This cover closes the front half of a low warehouse vehicle, 400 a year, and takes knocks. Datum is the floor midway between the drive wheels. The steel skirt below ends at 49.5 mm height; its sides lie 272.5 mm out and its nose, bowed at 500 mm radius, 400 mm ahead. The rear half has the same outline, turned round. The cover must clear a wheel opening of 95 mm radius, centred 84 mm up; a lift collar 362 mm wide reaching 231 mm ahead; and a scanner 202 mm aside, on the left as seen from ahead, and 296 mm ahead, 50 mm square, turned 45° and 230 mm high. Two M5 posts stand 116 mm aside and 322 mm ahead, their tops at 191 mm. An insert 236 mm wide, its top 144 mm above the floor, fills the nose, and a lamp sits in each lower corner. A load plate stays in place above, its underside at 239 mm.

As front and rear share an outline, one vacuum-forming tool can make both, and a router cuts each half's own openings. An injection mould of this size would never pay at these numbers. I choose 3 mm ABS, which takes knocks and paint. That is the finished wall: forming draws about 0.2 m² of sheet out to 0.44 m², so 3 mm sheet would leave only 1.4 mm on average, and the sheet must start at about 6.6 mm.

The walls lean in by 1.2° so the part leaves the tool. They rise to a crease, slope in and end in a level ledge at 194 mm, whose underside rests on the two posts. The screw holes are 6.6 mm for M5, since plastic grows with heat. The cut over the wheels leaves half of a 0.5 mm seam.

The ledge's height also makes removal possible under the load plate. Raised by 42 mm, its underside is at 233 mm, above the scanner, and its top at 236 mm, below the plate; then it slides off forward. The opening round the lift leaves 1 mm to the collar.

CAD program (build123d, mm):

```python
"""Front shell."""

import functools
import math
from build123d import *

T2 = 1.9
CLEAR = {3: 3.4, 4: 4.5, 5: 5.5, 6: 6.6, 8: 9, 10: 11}
HALF_W, BODY_NOSE, BODY_BOW, BOW_END = 272.5, 400, 500, 217
FACET_X = 241
FACET_Y = 270
RIM_Z = 50
ARCH_Z = 84
ARCH_R = 95
CREASE_Z, BROW_Z, LEDGE_Z, LEDGE_NOSE, CREASE_BLEND = 157, 186, 194, 354, 3
SHELL_T = 3
SHELL_DRAFT = 1.2  # degrees
FASCIA_W = 236
FASCIA_TOP = 144
FASCIA_R = 12
FASCIA_SAG = 12
LAMP_H, LAMP_END_H, LAMP_RAMP, LAMP_FROM_X, LAMP_TO_Y = 20, 11, 17, 211, 253
BOND, SEAM = 0.15, 0.5  # glue line; gap under the shell, and beside a lens or the fascia
FRONT_POST = (116, 322)
SCANNER_AT, SCANNER_HOLE, SCANNER_HOLE_IN = (202, 296), (62, 55, 4), 2
PLATE_TOP = 250
DECK_HALF = 172
DECK_Y = (-222, 172)
DECK_CORNER = 24
APRON_GAP = 4
DECK_WAY = T2 + APRON_GAP
COLLAR_OUT = DECK_WAY + SHELL_T
SHELL_WAY = COLLAR_OUT + 1
PANEL_Y = 378
REAR_SHELL_POST = (144, 314)


def bow_y(x):
    return BODY_NOSE - BODY_BOW + math.sqrt(BODY_BOW**2 - x**2)


BOW_SLOPE = math.asin(BOW_END / BODY_BOW)
CORNERS = [(1, 1), (-1, 1), (1, -1), (-1, -1)]  # what takes the front right corner to each corner
SHELL_ROWS = [
    ((-HALF_W, -55), BROW_Z, (-266, -53), 9),
    ((-HALF_W, -98), CREASE_Z, (-245, -100), 7),
    ((-HALF_W, -232), CREASE_Z, (-245, -236), 14),
    ((-HALF_W, -FACET_Y), CREASE_Z, (-249, -271), 11),
    ((-261, -295), CREASE_Z, (-252, -296), 11),
    ((-FACET_X, -bow_y(FACET_X)), CREASE_Z, (-229, -319), 16),
    ((-207, -bow_y(207)), CREASE_Z, (-204, -344), 13),
    ((-180, -bow_y(180)), CREASE_Z, (-178, -338), 0),
    ((-150, -bow_y(150)), CREASE_Z, (-150, -330), 14),
    ((0, -BODY_NOSE), CREASE_Z, (0, -LEDGE_NOSE), 0),
    ((FACET_X, -bow_y(FACET_X)), CREASE_Z, (200, -306), 17),
    ((HALF_W, -FACET_Y), CREASE_Z, (245, -240), 11),
    ((HALF_W, -98), CREASE_Z, (245, -100), 7),
    ((HALF_W, -55), BROW_Z, (266, -53), 9),
]
SIDES = (-1, 1)  # left, right


def circle_of(diameter, count, start=0, about=(0, 0)):
    return [(about[0] + diameter / 2 * math.cos(a), about[1] + diameter / 2 * math.sin(a)) for a in (math.radians(start + 360 * k / count) for k in range(count))]


def pair_of(apart, about=(0, 0), angle=0):
    return circle_of(apart, 2, angle, about)


def both_sides(points):
    return [(s * x, y) for s in SIDES for x, y in points]


def deck_plan(grow=0):
    with BuildSketch() as plan:
        with Locations((0, sum(DECK_Y) / 2)):
            RectangleRounded(2 * (DECK_HALF + grow), DECK_Y[1] - DECK_Y[0] + 2 * grow, DECK_CORNER + grow)
    return plan.sketch


def doorway(width, top, radius, sag=0):
    """An opening that reaches down to the floor; with sag, its top is bowed."""
    left, right = pair_of(width, (0, top - sag), 180)
    with BuildSketch() as way:
        with BuildLine():
            Polyline(left, (left[0], 0), (right[0], 0), right)
            if sag:
                ThreePointArc(right, (0, top), left)
            else:
                Line(right, left)
        make_face()
        if radius:
            fillet(way.vertices(), radius)
    return way.sketch


SHELL_SCREWS = both_sides([(FRONT_POST[0], -FRONT_POST[1])]) + both_sides([REAR_SHELL_POST])
SCANNERS = [(s * SCANNER_AT[0], s * SCANNER_AT[1]) for s in SIDES]


def shell_ring(points):
    """One closed section of the shell, through a point of each row, with its corners blended."""
    blends = [row[3] for row in SHELL_ROWS] * 2
    corners = [k for k, blend in enumerate(blends) if blend]
    spans = []
    for a, b in zip(corners, corners[1:] + corners[:1]):
        span = Edge.make_three_point_arc(*points[a : b + 1]) if b - a == 2 else Edge.make_line(points[a], points[b])
        spans.append(span.trim(blends[a] / span.length, 1 - blends[b] / span.length))
    return Wire([e for a, b in zip(spans, spans[1:] + spans[:1]) for e in (a, Edge.make_spline([a @ 1, b @ 0], [a % 1, b % 0]))])


def inward(points):
    """For each corner of an outline, the level shift that moves both its sides in by 1."""
    shifts = []
    for a, p, b in zip(points[-1:] + points[:-1], points, points[1:] + points[:1]):
        m, n = (Vector(-d.Y, d.X).normalized() for d in (p - a, b - p))
        shifts.append((m + n) / (1 + m.dot(n)))
    return shifts


@functools.cache
def shell_body(wall=0, foot=RIM_Z):
    """The shell as a solid from z = foot up: wall, crease, slope and ledge. With wall, the room inside it."""
    rows = SHELL_ROWS + [((-x, -y), z, (-u, -v), blend) for (x, y), z, (u, v), blend in SHELL_ROWS]
    plan, ledge = [Vector(*r[0]) for r in rows], [Vector(*r[2], LEDGE_Z) for r in rows]
    draft, up, stations = math.tan(math.radians(SHELL_DRAFT)), Vector(0, 0, 1), []
    for row, p, p_in, top, top_in in zip(rows, plan, inward(plan), ledge, inward(ledge)):
        on_wall = lambda z: p + p_in * (wall + (z - RIM_Z) * draft) + up * z
        slope = math.atan2((top - on_wall(row[1])).dot(p_in.normalized()), LEDGE_Z - row[1])
        crease = on_wall(row[1] - wall * math.tan(slope / 2))
        top = top + top_in * wall * math.tan(math.pi / 4 - slope / 2) - up * wall
        blend, along = CREASE_BLEND * (1 - wall / 4), (top - crease).normalized()
        rounded = lambda c, a, b: [c + a * blend, c + (a + b) * blend / 4, c + b * blend]
        stations.append([on_wall(foot), *rounded(crease, (on_wall(foot) - crease).normalized(), along), *rounded(top, -along, top_in)])
    rings = [shell_ring(list(points)) for points in zip(*stations)]
    bands = [Shell.make_loft(rings[a:b], ruled=b - a == 2) for a, b in ((0, 2), (1, 4), (3, 5), (4, 7))]
    return Solid(Shell([Face(rings[0]), *(f for band in bands for f in band.faces()), Face(rings[-1])])).fix()


def lamp_ends(sx, sy):
    """Both ends of a corner lamp, each as a plane on the outline: x runs into the lamp, y up."""
    ends = []
    for at, along in (((LAMP_FROM_X, -bow_y(LAMP_FROM_X)), (math.cos(BOW_SLOPE), math.sin(BOW_SLOPE))), ((HALF_W, -LAMP_TO_Y), (0, -1))):
        way = Vector(sx * along[0], sy * along[1])
        ends.append(Plane((sx * at[0], sy * at[1], RIM_Z), way, way.cross(Vector(0, 0, 1))))
    return ends


def lamp_room(sx, sy, beside=0, over=0):
    """What a corner lamp takes out of the wall."""
    with BuildPart() as room:
        for end, mode in zip(lamp_ends(sx, sy), (Mode.ADD, Mode.INTERSECT)):
            with BuildSketch(end):
                Polygon((-beside, -1), (130, -1), (130, LAMP_H + over), (LAMP_RAMP - beside, LAMP_H + over), (-beside, LAMP_END_H + over), align=None)
            extrude(amount=90, both=True, mode=mode)
    return room.part


SCANNER_HOLE_AT = Location(SCANNERS[0], 225) * Pos(-SCANNER_HOLE_IN, 0)
SHELL_PIERCE = SHELL_T + 5
FRONT_SHELL = (SHELL_SCREWS[:2], (FASCIA_W + 2 * SEAM, FASCIA_TOP + BOND, FASCIA_R, FASCIA_SAG))  # the fascia's adhesive fills the gap at its sides


def shell_half(screws, way, turn):
    """Lies toward the front, as it leaves the tool that both halves share. It comes off under the load plate: 42 up, then endwise."""
    with BuildPart() as shell:
        add(shell_body())
        add(shell_body(SHELL_T, RIM_Z - 5), mode=Mode.SUBTRACT)
        with BuildSketch(Plane.XY.offset(LEDGE_Z - SHELL_PIERCE)):
            add(deck_plan(SHELL_WAY), rotation=turn)
            with Locations(SCANNER_HOLE_AT):
                RectangleRounded(*SCANNER_HOLE)
            with Locations(*screws):
                Circle(CLEAR[6] / 2)  # M5, with room for the plastic to grow
        extrude(amount=SHELL_PIERCE + 1, mode=Mode.SUBTRACT)
        with Locations((0, 0, ARCH_Z)):
            Cylinder(ARCH_R, 3 * HALF_W, rotation=(0, 90, 0), mode=Mode.SUBTRACT)
        with Locations((0, -SEAM / 2)):
            Box(3 * HALF_W, 2 * BODY_NOSE, PLATE_TOP, align=(Align.CENTER, Align.MIN, Align.MIN), mode=Mode.SUBTRACT)  # the halves meet over the wheels
        extrude(Plane.XZ.offset(PANEL_Y - 10) * doorway(*way), 50, mode=Mode.SUBTRACT)
        add([lamp_room(*corner, SEAM, BOND) for corner in CORNERS[:2]], mode=Mode.SUBTRACT)
    return shell.part


result = shell_half(*FRONT_SHELL, 0)
```
